- The fixed part of a small outrunner motor: it carries the stator and both bearings, and bolts to an aircraft's arm.
- Heights are from the arm's face.
- Arm: four M3 screws on a 16 mm circle, reaching 2.9 mm above the face.
- Stator: bore 11 mm, core from 5 to 12 mm up, bonded. Its wire links hang down to 3.5 mm, between radii of 6.5 and 8.2 mm.
- Bearings: two 684 (4 x 9 x 4 mm), with C3 clearance for a tight seat. The lower one starts at 2 mm, the upper one ends at 12.2 mm.
- The turning bell comes down to 4.2 mm, outside 12.6 mm radius.
- Loads: 15 N upward through the lower bearing; 0.17 N m of torque; a tilting moment of 0.43 N m in fast rolls.
- Runs perhaps 60 K warm, in open air with dust.
- 1,200 a year.

Both bearing seats and the stator's seat must share one axis, so this is a turned part, with the foot milled afterwards. I choose 7075-T6 for light weight and strong threads.

The foot is 3.2 mm thick. The screws fill 2.9 mm of it and stop short of the wire links. Only four lobes, 5.6 mm wide, reach out to 23 mm diameter; the metal between them is cut away.

A 12.4 mm shoulder sets the stator at 5 mm and passes inside its links. Above it the tube is 10.96 mm, which leaves 0.02 mm all round for adhesive. Its wall is 1 mm, and 0.43 N m bends it to only about 6 MPa.

Between the bearings stands a land of 7.8 mm bore. Thrust pushes the lower bearing up against it. The seats are bored to 8.986 mm, up to 0.014 mm tight, because 60 K of warming opens the aluminium by about 0.006 mm more than the steel ring. The press alone would not hold every ring: one may be 0.008 mm under size, and a seat 0.006 mm over. Such a pair has no grip cold and would have about 0.006 mm of play warm, so the ring could creep and wear the seat. I therefore have both outer rings pressed in with retaining compound. It goes on as a thin film round the outside of the ring only, to keep it clear of the balls, and cures for a day before the shaft goes in.

The model, in CadQuery:

```python
"""Motor base."""

import math
import cadquery as cq

MOTOR_PCD = 16
BASE_D = 23
BASE_T = 3.2
LOBE_W = 5.6
LOBE_R = 2.2
WEB_R = 7.2
TUBE_D, SHOULDER_D, LAND_D = 11, 12.4, 7.8
STATOR_Z = 5
BEARING_D = 9  # 684, with C3 clearance for its tight seat
BEARING_W = 4
SEAT_BORE = BEARING_D - 0.014  # to 0.006 over; the outer rings are pressed in with retaining compound, kept clear of the balls
LOW_BEARING_Z, TUBE_TOP = 2, 12.2
GLUE = 0.02


def turned(*points):
    """A solid turned about the Z axis, from (radius, z)."""
    return cq.Workplane("XZ").polyline(points).close().revolve(360, (0, 0, 0), (0, 1, 0))


def make_motor_base():
    reach = BASE_D / 2
    web = (WEB_R + LOBE_W / 2) * math.sqrt(2)
    pitch = MOTOR_PCD / math.sqrt(2)
    arm = cq.Workplane("XY").box(2 * (reach + 2), LOBE_W, BASE_T, centered=(True, True, False))
    base = (
        cq.Workplane("XY")
        .box(web, web, BASE_T, centered=(True, True, False))
        .union(arm.rotate((0, 0, 0), (0, 0, 1), 45))
        .union(arm.rotate((0, 0, 0), (0, 0, 1), 135))
        .edges("|Z")
        .edges(cq.selectors.BoxSelector((-8, -8, -1), (8, 8, BASE_T + 1)))
        .fillet(LOBE_R)
        .intersect(cq.Workplane("XY").circle(reach).extrude(BASE_T))
        .faces(">Z")
        .workplane(origin=(0, 0, 0))
        .rarray(pitch, pitch, 2, 2)
        .hole(3)  # M3
    )
    tube = turned((0, 0), (SHOULDER_D / 2, 0), (SHOULDER_D / 2, STATOR_Z), (TUBE_D / 2 - GLUE, STATOR_Z), (TUBE_D / 2 - GLUE, TUBE_TOP - 0.3),
                  (TUBE_D / 2 - GLUE - 0.3, TUBE_TOP), (0, TUBE_TOP))
    seat, low, high = SEAT_BORE / 2, LOW_BEARING_Z + BEARING_W, TUBE_TOP - BEARING_W
    bore = turned((0, 0), (seat + 0.3, 0), (seat, 0.3), (seat, low), (LAND_D / 2, low), (LAND_D / 2, high), (seat, high), (seat, TUBE_TOP - 0.3),
                  (seat + 0.2, TUBE_TOP), (0, TUBE_TOP))
    return base.union(tube).cut(bore)


result = make_motor_base()
```
